- Each of six clear petals on a drone dock turns on a hub, which an actuator drives. 720 hubs a year, outdoors.
- Datum: middle of the hinge axis, petal half open; x outward, y along the axis, z up.
- Pin: 15.97 mm, turning with the hub. Bearing flanges stand at y = ±25.2.
- The petal's arm is a rolled strip above the hub. Its outer face has radius 674 about x = -66, z = 695. Four M6 screws come through it at x = -35 and 32, y = ±14.
- The actuator's rod end, 12 mm wide, takes an M8 screw. Its centre is x = 92.7, y = -31, z = -37.5.
- The hub swings 31 degrees each way. A plate with its top at z = -47 has a slot from x = 6 to 107 and y = -48 to -3 for whatever reaches below; short of x = 37 it is narrower, and ends at y = -26.
- Rod force: 1500 N peak, about 98 mm from the axis.

One piece has to join arm, pin and rod, with a curved seat and a crank set to one side. It is milled from a 6061 block, since three welded pieces would need machining afterwards anyway.

The body is 50 mm wide, which leaves 0.2 mm to each bearing flange. Its top is cut to the arm's 674 mm radius over about 90 mm. At peak force the petal's moment is 1500 N x 0.098 m = 147 N m. Two pairs of screws 68 mm apart share that, at 1.1 kN each, in threads 15.5 mm deep.

The crank is only 19 mm thick, from y = -6 to -25. It clears the slot's near edge by 3 mm and the far edge of the narrow part by 1 mm, and the rod end lies flat on its face with room for a screw head beyond.

The pin is pressed into a 15.93 mm bore, and a set screw from below backs up the press fit.

The model, in OpenSCAD:

```openscad
// Knuckle.

$fn = 96;
eps = 0.5;

PETAL_PIVOT = [350, 1062];
PRESS_BORE = 15.93;
SET_SCREW = [5, 10];
KNUCKLE_SET_ANGLE = -90;
KNUCKLE_W = 50;
KNUCKLE_H = 27;
KNUCKLE_ARC = [1.7, 9.4];
KNUCKLE_SCREWS = [[2.6, 8.4], 14];
PETAL_CRANK = 100;
PETAL_CRANK_ANGLE = -22;
CRANK_TIP = 14;
CRANK_FILLET = 12;
EYE_BALL_W = 12;
PETAL_CENTRE = [284, 1757];
PETAL_R = 662;
ARM_T = 12;
M6_PITCH = 1;

function polar(r, degrees) = r * [cos(degrees), sin(degrees)];

function arc(centre, r, start, end, steps = 48) =
    [for (i = [0:steps]) centre + polar(r, start + (end - start) * i / steps)];

BARREL = PETAL_CENTRE - PETAL_PIVOT;
PETAL_TIP = polar(PETAL_CRANK, PETAL_CRANK_ANGLE);

seat = PETAL_R + ARM_T;
tail = KNUCKLE_ARC[0];
nose = KNUCKLE_ARC[1];

function spot(r, angle) = BARREL + polar(r, angle - 90);

// A hole into the face at z = 0.
module drill(d, depth) {
    translate([0, 0, -depth])
        cylinder(d = d, h = depth + eps);
}

// Blind thread, drilled three pitches deeper.
module tap_m6(depth) {
    drill(6, depth);
    drill(6 - M6_PITCH, depth + 3 * M6_PITCH);
}

module hub_profile() {
    polygon(concat(
        arc(BARREL, seat, tail - 90, nose - 90),
        [spot(seat + KNUCKLE_H, nose), [18, -19], [-18, -19], spot(seat + KNUCKLE_H, tail)]
    ));
}

module crank_profile() {
    side = polar(CRANK_TIP, PETAL_CRANK_ANGLE + 90);
    edge = spot(seat, nose) - (PETAL_TIP + side);

    // The fillet touches the round tip and the crank's upper edge.
    normal = atan2(edge[1], edge[0]) - 90;
    reach = CRANK_TIP + CRANK_FILLET;
    touch = normal + acos((side * polar(1, normal) + CRANK_FILLET) / reach);

    polygon(concat(
        [[-18, -19]],
        arc(PETAL_TIP, CRANK_TIP, PETAL_CRANK_ANGLE - 90, touch),
        arc(PETAL_TIP + polar(reach, touch), CRANK_FILLET, touch + 180, normal + 180, 12),
        [spot(seat, nose), [0, 0]]
    ));
}

// Hub of a petal: a curved seat for the arm, and a thinner crank for the actuator's rod end.
module knuckle() {
    difference() {
        rotate([90, 0, 0]) union() {
            linear_extrude(KNUCKLE_W, center = true)
                hub_profile();
            translate([0, 0, EYE_BALL_W / 2])
                linear_extrude((KNUCKLE_W - EYE_BALL_W) / 2)
                    crank_profile();
        }

        // Press bore
        rotate([90, 0, 0])
            cylinder(d = PRESS_BORE, h = KNUCKLE_W + 2 * eps, center = true);

        // Set screw
        rotate([0, 90 - KNUCKLE_SET_ANGLE, 0])
            translate([0, 0, 19])
                drill(SET_SCREW[0], 19);

        // Rod end's bolt
        translate([PETAL_TIP[0], -EYE_BALL_W / 2, PETAL_TIP[1]])
            rotate([-90, 0, 0])
                drill(8, KNUCKLE_W);

        // Arm's screws
        for (a = KNUCKLE_SCREWS[0], y = [-KNUCKLE_SCREWS[1], KNUCKLE_SCREWS[1]])
            translate([BARREL[0], 0, BARREL[1]])
                rotate([0, 180 - a, 0])
                    translate([0, y, seat])
                        rotate([180, 0, 0])
                            tap_m6(15.5);
    }
}

knuckle();
```
